Please design the back, roof and nose of the hood over a glass-cutting head. Two side panels are joined to its edges for good and will follow its profile; the seams are 210 apart.

Datum: the hood's lower rear edge, x forward, z up. Inside stand a motor, 80 square, at x 182 with its top at z 230; a mounting plate at x 300 to 316, up to z 130; and an air cylinder, 40 square, at x 454, up to z 72. At the ends of its travel the head passes over fixed covers, so nothing may hang below z 0. The operator must see the wheel at x 500, so the front edge should stay above z 80.

It carries no load but an occasional hand, and it is accelerated with the head. 60 a year, without press tools. The hood is coated as a whole.

Without a press tool, a domed steel hood is out of reach. A strip folded into flat facets follows the contents almost as closely.

- Material: DC01 sheet, 1.5 thick, cut by laser and folded on the brake. It folds cleanly and can be TIG-welded to the side panels.
- Profile: five facets with four bends. The back rises to 205, a 45 degree slope leads to the roof at 265, and two slopes fall to the nose at x 510, z 100.
- The flat roof runs from x 60 to 280, over the whole motor, and clears it by about 33.
- The nose slopes because the cylinder is much lower than the motor. Its front edge at z 100 leaves the wheel in view.
- All bends turn the same way, so the strip does not have to be turned over on the brake.
- The creases stiffen the thin sheet across its 210 width, so it needs no ribs.

The model, in CadQuery:

```python
"""Hood wrap. The hood's back, roof and nose: five flat facets. Y points to the nose."""

import cadquery as cq


def beside(points, distance):
    """The line that runs parallel to these points, on their left."""
    corners = [cq.Vector(*p) for p in points]
    normals = [cq.Vector(a.y - b.y, b.x - a.x).normalized() for a, b in zip(corners, corners[1:])]
    before, after = normals[:1] + normals, normals + normals[-1:]
    return [(p + (m + n) * (distance / (1 + m.dot(n)))).toTuple()[:2] for p, m, n in zip(corners, before, after)]


HOOD_WIDTH = 210
HOOD_T = 1.5
HOOD_OUTLINE = [(510, 100), (415, 195), (280, 265), (60, 265), (0, 205), (0, 0)]  # the creases, from the nose to the rear rim


def folded(line, thickness, length):
    """Sheet along X, bent at a radius of 1.5 thicknesses. The metal lies left of the (y, z) line, which turns left at each bend."""
    other = beside(line, thickness)
    sheet = (
        cq.Workplane("YZ", origin=(-length / 2, 0, 0))
        .polyline(line + other[::-1])
        .close()
        .extrude(length)
    )
    for outer, inner in zip(line[1:-1], other[1:-1]):
        for corner, radius in ((outer, 2.5 * thickness), (inner, 1.5 * thickness)):
            sheet = (
                sheet.edges("|X")
                .edges(cq.selectors.NearestToPointSelector((0, *corner)))
                .fillet(radius)
            )
    return sheet


result = folded(HOOD_OUTLINE, HOOD_T, HOOD_WIDTH)
```
